The part holds an electric motor in the foam tail of a drone, with the propeller behind it.

1. Behind it sits the motor's metal cross plate, with 11 mm wide arms on the diagonals, fixed by four M3 screws on a 36 mm square round the shaft axis. Their nuts have 4.4 mm barrels and go in from the front.
2. The foam tail has a tunnel 52 mm wide and 50 mm high round the same axis. The skin leaves room for a plate of 72 x 66 mm let into the foam.
3. Thrust is 34 N forward; torque is 0.68 N m.
4. Three motor leads, 4 mm thick and 4.6 mm apart, pass 17 mm below the axis.
5. All the cooling air for bay and motor flows aft through it.
6. Dust and vibration up to 150 Hz.
7. One per aircraft, 1,000 a year.

Foam can't hold screws, so the load has to be spread. A 6 mm plywood plate of 66 x 62 mm overlaps the tunnel by 7 mm at the sides and 6 mm above and below. The thrust presses it forward on roughly 1,500 mm² of foam: 34 N gives 0.02 MPa.

The torque loads each screw with only 0.68 N m / (4 x 25.5 mm) = 7 N. The 4.5 mm holes take the nut barrels, and thrust presses the joint together instead of pulling on the nuts.

Four windows of 11 x 18 mm lie between the screws, centred 18 mm from the axis. The lower one passes all three leads side by side. Together the windows measure about 760 mm²; the leads fill 38 mm² of this and the cross plate's arms cover 58 mm², which leaves about 665 mm² for air. At least 6.5 mm of wood stays between any two openings. There is also a 12 mm hole in the middle. The outline is laser-cut with 6 mm corner radii.

CAD program (FreeCAD, mm):

```python
"""Motor mount."""

import FreeCAD as App
import Part
from FreeCAD import Vector

GLUE = 0.1
THICK_PLY = 6
MOUNT_W = 66
MOUNT_H = 62
MOUNT_NUT_D = 4.4
CROSS_SCREW = 18
PHASE_R = 17


def rounded_plate(width, height, radius):
    plate = Part.makeBox(width, height, THICK_PLY, Vector(-width / 2, -height / 2, 0))
    corners = [e for e in plate.Edges if e.BoundBox.ZLength > THICK_PLY / 2]
    return plate.makeFillet(radius, corners)


def make_motor_mount():
    plate = rounded_plate(MOUNT_W, MOUNT_H, 6)
    cuts = [Part.makeCylinder(6, THICK_PLY)]
    for x in (-CROSS_SCREW, CROSS_SCREW):
        for y in (-CROSS_SCREW, CROSS_SCREW):
            cuts.append(Part.makeCylinder((MOUNT_NUT_D + GLUE) / 2, THICK_PLY, Vector(x, y, 0)))  # M3 blind nuts
    slot = rounded_plate(11, 18, 3).translated(Vector(PHASE_R + 1, 0, 0))
    for angle in (0, 90, 180, 270):
        cuts.append(slot.rotated(Vector(0, 0, 0), Vector(0, 0, 1), angle))  # phase leads and cooling air
    return plate.cut(cuts)


result = make_motor_mount()
Part.show(result)
```
